This is the fixed front body of a swing handle lock, 60,000 a year, in splashing water; x runs from the spindle's axis, depths from the door's outer face. It enters a round-ended cut-out, 25 mm wide, x -11.5 to 138.5, is clamped from behind by M5 screws at x 22 and 133 (2 kN each), and squeezes a 2.5 mm foam gasket by a third. It carries a 15.94 mm spindle with a 16 x 2 O-ring and, at 5 N m, stops a notched collar (radius 10.5 to 12, starting 17.8 deep) after a quarter turn. A lever 25.6 wide, end centres x 0 and 124, folds into it; the lever's lock barrel (x 81 to 119, 20 wide) hangs through it, and a bolt 8.8 deep, reaching x 124.2, hooks under it with 135 N. Behind the door, a cup on the rear cover, held by the same screws, encloses the barrel; a 37 x 2 O-ring seals it round the body's well, in a seat 27.7 mm wide, end centres x 91 and 112. A 6 mm padlock shackle must block the lever through its slot, x 32 to 56, 7.2 wide, above a face 16.7 mm off the door.

The body joins a pocket, a bearing, a latch ledge and a padlock eye, so it is one zinc die casting, powder coated with the bore and both threads masked. Only the 16 mm bore and two M5 threads are cut.

A land round the cut-out and an outer lip stand 1.7 mm proud of the back. They land on the door and leave the 2.5 mm gasket squeezed by 32 percent, while the land takes the screws' pull at the cut-out's edge. The screw holes are blind, so they let no water through.

The eye is 20 x 6.6 mm at its root, which clears the lever's slot; two side cores form its hole, over 8 mm wide. The spindle boss carries a rib 4.7 mm wide at the root that meets the collar's notch. The well's rear wall ends 8.3 mm behind the door's face, 0.5 mm short of the bolt, which gives the latch its overtravel. The mouth of the well is flared to push the bolt back as the lever shuts.

The model, in CadQuery:

```python
"""Housing. Levels (z) count from its back, 1.7 mm in front of the door's outer face, and rise away from the door, so a depth d behind that face lies at z = -1.7 - d."""

import cadquery as cq
from math import radians, tan

DRAFT = 1
CORE_DRAFT = 2
WALL = 2
PLAY = 0.2
ROOT_R = 0.4
SPAN = 124  # between the centres of the lever's round ends
BODY_R, BODY_X = 20, (-2, SPAN + 2)
EDGE_Z, RIM_Z, RIM_CURVE, POCKET_R = 4, 10, 11, 13.5
EYE_X, EYE_Z, EYE_W, EYE_T, EYE_TOP, EYE_HOLE = 43.5, 20.5, 20, 6.6, 31, 8.5  # for a 6 mm shackle
LOCK_X = 91
FLOOR_Z, BOSS_R, BOSS_END, BORE = 1.5, 10.2, -24.6, 16
STOP_W, STOP_R = 4.7, 12.2  # rib on the boss, at its root
SEAL_SEAT = 19.2
SEAL_DEPTH = 3.4
MOUTH_L, MOUTH_ANGLE = 1.3, 20  # lead-in of the spindle's O-ring seat
MOUNT_X, MOUNT_R, MOUNT_END, MOUNT_M = (22, 133), 5, -14, 5  # tightened to 2 N m
BRIDGE_W, BRIDGE_Z, THIN_FLOOR = 14, 3.5, (58, 74, 10.5)
CUT_OUT_X, CUT_OUT_R = (1, 126), 12.5  # the door's round-ended cut-out, 150 x 25
LAND_R, BACK_R, LIP_R, LIP_Z = 14, 16.3, (18.2, 19.5), -1.7  # the gasket lies between land and lip
SPIGOT_R, SPIGOT_Z = CUT_OUT_R - PLAY, -5
CUP_X = (LOCK_X, 112)
WELL_X, WELL_R, LEDGE_Z = (LOCK_X, 111), 10.85, -10
WELL_MOUTH = 1.5  # lead-in, whose edge meets the ramp of the thrown bolt as the lever shuts
SLOT_X = (32, 56)
COVER_X = 125
COVER_M = 4
CUP_SEAT_R = 13.85
MOUNT_TAP = (MOUNT_M, 4.2, 11.5, 13)


def inset(start, end, draft):
    """How far a drafted side leans in between two levels."""
    return abs(end - start) * tan(radians(draft))


def disc(r, start, end, draft=0, x=0):
    """A round pad from one level to another, narrowing by the draft."""
    return (
        cq.Workplane(origin=(x, 0, start))
        .circle(r)
        .workplane(offset=end - start)
        .circle(r - inset(start, end, draft))
        .loft()
    )


def oval(x0, x1, r, start, end, draft):
    """A strip with round ends about x0 and x1, narrowing by the draft."""
    r_end = r - inset(start, end, draft)
    return (
        cq.Workplane(origin=((x0 + x1) / 2, 0, start))
        .slot2D(x1 - x0 + 2 * r, 2 * r)
        .workplane(offset=end - start)
        .slot2D(x1 - x0 + 2 * r_end, 2 * r_end)
        .loft()
    )


def rect(x0, x1, half, start, end, draft):
    """A rectangular pad between x0 and x1, narrowing by the draft."""
    lean = inset(start, end, draft)
    return (
        cq.Workplane(origin=((x0 + x1) / 2, 0, start))
        .rect(x1 - x0, 2 * half)
        .workplane(offset=end - start)
        .rect(x1 - x0 - 2 * lean, 2 * (half - lean))
        .loft()
    )


def tapped(part, x, z, m, drill, thread, depth):
    """A blind tapped hole, upward from level z."""
    start = cq.Workplane(origin=(x, 0, z))
    return part.cut(start.circle(m / 2).extrude(thread)).cut(
        cq.Workplane(origin=(x, 0, z)).circle(drill / 2).extrude(depth)
    )


def blend(part, z, x0, x1, reach, r=ROOT_R):
    """Rounds the edges at level z that lie within reach of the line from x0 to x1."""
    reach += 0.1
    box = cq.selectors.BoxSelector(
        (x0 - reach, -reach, z - 0.05), (x1 + reach, reach, z + 0.05), boundingbox=True
    )
    return part.edges(box).fillet(r)


def rim(x):
    """Half the section of the body, at x."""
    edge, crest = (BODY_R - PLAY, EDGE_Z), (POCKET_R + 0.5, RIM_Z)
    return (
        cq.Workplane("YZ", origin=(x, 0, 0))
        .moveTo(0, 0)
        .lineTo(0, RIM_Z)
        .lineTo(*crest)
        .radiusArc(edge, RIM_CURVE)
        .lineTo(BODY_R, 0)
        .close()
    )


def housing_casting():
    body = (
        rim(SPAN / 2)
        .extrude(BODY_X[1] - SPAN / 2)
        .union(rim(BODY_X[1]).revolve(90, (0, 0), (0, -1)))
        .mirror("XZ", union=True)
        .mirror("YZ", (SPAN / 2, 0, 0), union=True)
    )
    body = body.union(oval(*BODY_X, LIP_R[1], 0, LIP_Z, DRAFT))  # the lip lands on the door
    body = body.cut(oval(*BODY_X, LIP_R[0], LIP_Z, EDGE_Z, CORE_DRAFT))  # the rim is cored from behind
    body = blend(body, EDGE_Z, *BODY_X, LIP_R[0])
    body = body.union(oval(*BODY_X, BACK_R, EDGE_Z, 0, CORE_DRAFT))
    body = blend(body, EDGE_Z, *BODY_X, BACK_R)
    # the land bears the screws' pull at the edge of the cut-out
    body = body.union(oval(*CUT_OUT_X, LAND_R, 0, LIP_Z, DRAFT))
    body = blend(body, 0, *CUT_OUT_X, LAND_R)

    x0, x1, half = THIN_FLOOR
    lean = inset(LIP_Z, 0, CORE_DRAFT)
    mouth = cq.Sketch().rect(x1 - x0, 2 * half).vertices().fillet(WALL)
    top = cq.Sketch().rect(x1 - x0 - 2 * lean, 2 * (half - lean)).vertices().fillet(WALL - lean)
    recess = (
        cq.Workplane(origin=((x0 + x1) / 2, 0, LIP_Z))
        .placeSketch(mouth, top.moved(cq.Location((0, 0, -LIP_Z))))
        .loft()
    )
    body = blend(body.cut(recess), 0, *THIN_FLOOR)

    body = body.cut(oval(0, SPAN, POCKET_R, RIM_Z, FLOOR_Z, CORE_DRAFT))
    body = blend(body, FLOOR_Z, 0, SPAN, POCKET_R)
    # backs the screw boss
    body = body.union(
        rect(MOUNT_X[0] - BRIDGE_W / 2, MOUNT_X[0] + BRIDGE_W / 2, BACK_R - 0.5, FLOOR_Z, BRIDGE_Z, 45)
    )

    # Padlock eye
    body = body.union(rect(EYE_X - EYE_W / 2, EYE_X + EYE_W / 2, EYE_T / 2, FLOOR_Z, EYE_TOP, DRAFT))
    body = body.edges(">Z and |Y").fillet(EYE_W / 2 - 0.6)
    body = (
        body.edges()
        .filter(lambda e: e.Center().z > RIM_Z + 1 and abs(e.Center().y) > 1)
        .fillet(0.7)
    )
    body = body.edges(
        cq.selectors.BoxSelector(
            (SLOT_X[0], -EYE_T, FLOOR_Z - 0.01), (SLOT_X[1], EYE_T, FLOOR_Z + 0.01)
        )
    ).fillet(ROOT_R)
    hole_r = EYE_HOLE / 2 + PLAY
    eye_hole = (
        cq.Workplane(origin=(EYE_X, 0, EYE_Z))
        .polyline(
            [
                (0, -EYE_T / 2),
                (hole_r, -EYE_T / 2),
                (hole_r - inset(0, EYE_T / 2, CORE_DRAFT), 0),
                (hole_r, EYE_T / 2),
                (0, EYE_T / 2),
            ]
        )
        .close()
        .revolve(360, (0, 0), (0, 1))
    )
    body = body.cut(eye_hole)
    body = body.cut(oval(EYE_X - 6, EYE_X + 6, 1.4, LIP_Z, RIM_Z - 1, CORE_DRAFT))  # cored from behind
    body = blend(body, RIM_Z - 1, EYE_X - 6, EYE_X + 6, 1.4)

    # Spigot that enters the cut-out; spindle boss with seal seat and the rib that stops the collar
    body = body.union(disc(SPIGOT_R, LIP_Z, SPIGOT_Z, DRAFT, x=CUT_OUT_X[0]))
    body = blend(body, LIP_Z, CUT_OUT_X[0], CUT_OUT_X[0], SPIGOT_R, 0.3)
    body = body.union(disc(BOSS_R, SPIGOT_Z, BOSS_END, DRAFT))
    body = blend(body, SPIGOT_Z, 0, 0, BOSS_R)
    body = body.union(rect(0, STOP_R, STOP_W / 2, SPIGOT_Z, BOSS_END, DRAFT))
    body = body.cut(disc(SEAL_SEAT / 2, FLOOR_Z, FLOOR_Z - SEAL_DEPTH))
    body = body.cut(
        disc(
            SEAL_SEAT / 2 + MOUTH_L * tan(radians(MOUTH_ANGLE)),
            FLOOR_Z,
            FLOOR_Z - MOUTH_L,
            MOUTH_ANGLE,
        )
    )

    # Well for the cylinder, whose rear edge is the bolt's ledge; the cup seal is backed by its shoulder at the ends, by the door at the sides
    shoulder = oval(*CUP_X, CUP_SEAT_R - PLAY, LIP_Z, SPIGOT_Z, DRAFT).intersect(
        oval(*CUT_OUT_X, SPIGOT_R, LIP_Z, SPIGOT_Z, DRAFT)
    )
    body = body.union(shoulder)
    body = body.union(oval(*CUP_X, SPIGOT_R - 0.1, SPIGOT_Z, LEDGE_Z, DRAFT))
    body = blend(body, LEDGE_Z, *CUP_X, SPIGOT_R)
    body = body.cut(oval(*WELL_X, WELL_R, FLOOR_Z, LEDGE_Z, CORE_DRAFT))
    body = body.cut(oval(*WELL_X, WELL_R + WELL_MOUTH, FLOOR_Z, LIP_Z, 30))
    body = body.cut(disc(COVER_M / 2 + 1, FLOOR_Z, FLOOR_Z - 1, 10, x=COVER_X))  # room for the tip of the M4 screw that holds the lever's keyhole cover
    for x in MOUNT_X:
        body = body.union(disc(MOUNT_R, LIP_Z, MOUNT_END, DRAFT, x=x))
        body = blend(body, LIP_Z, x, x, MOUNT_R)
    return body


housing = housing_casting().cut(disc(BORE / 2, FLOOR_Z, BOSS_END))
for x in MOUNT_X:
    housing = tapped(housing, x, MOUNT_END, *MOUNT_TAP)

result = housing
```
